Each side frame of our machine stand is a triangle: an upright post in front and a brace leaning forward to it at 25° from the vertical. I need the low member that ties the two together, 80 a year.

Both neighbours are mild steel channels, 50.8 mm wide with 4.76 mm walls, and their open sides face each other. Measured from the post's back edges, the brace's front edges are 589.8 mm away at 138 mm above the floor, and further away lower down. Keep the tie at or below 138 mm, and at least 80 mm off the floor.

Two M5 screws sit inside the post's front wall, 119 mm up and 9.5 mm either side of its centre. A fitter must reach them from below after the frame is joined. The machine's moves load the tie with less than 100 N lengthwise. It stands in a dry hall.

The ends meet open channels, so I use the same 50.8 mm channel in S235. Its two flanges then land on the flange edges of post and brace, and weld to them wall to wall.

The web lies on top at 138 mm and the flanges point down 38.1 mm. This way the tie covers the height of the two M5 screws but is open below, and a key can come up between the flanges. A closed tube there would block them.

The front end is sawn square. The back end is sawn at 25° to follow the brace, so the tie is 589.8 mm long at the web and 607.6 mm at the flanges' lower edges. No hole is needed.

Load doesn't decide the section: 100 N on 559 mm² is 0.2 MPa. The depth gives each flange a 38 mm weld.

CAD program (CadQuery, mm):

```python
"""Lower tie. z runs from the post's back edges to the brace, y down from the web's top face, which lies 138 above the floor."""

from math import cos, radians, tan
import cadquery as cq

CHANNEL_W, CHANNEL_H, LIGHT_CHANNEL_H = 50.8, 38.1, 31.75
CHANNEL_WALL = 4.763
BRACE_ANGLE, BRACE_TOP = 25, 1478
LOWER_TIE_TOP = 138
BRACE_SLOPE = tan(radians(BRACE_ANGLE))
BRACE_RUN = LIGHT_CHANNEL_H / cos(radians(BRACE_ANGLE))
LOWER_TIE_LENGTH = (BRACE_TOP - LOWER_TIE_TOP) * BRACE_SLOPE - BRACE_RUN

height = CHANNEL_H
length = LOWER_TIE_LENGTH

trough = (
    cq.Workplane("XY")
    .box(CHANNEL_W - 2 * CHANNEL_WALL, height, length + height, centered=(True, False, False))
    .translate((0, CHANNEL_WALL, 0))
)

result = (
    cq.Workplane("YZ")
    .polyline([(0, 0), (height, 0), (height, length + height * BRACE_SLOPE), (0, length)])
    .close()
    .extrude(CHANNEL_W / 2, both=True)
    .cut(trough)
)
```
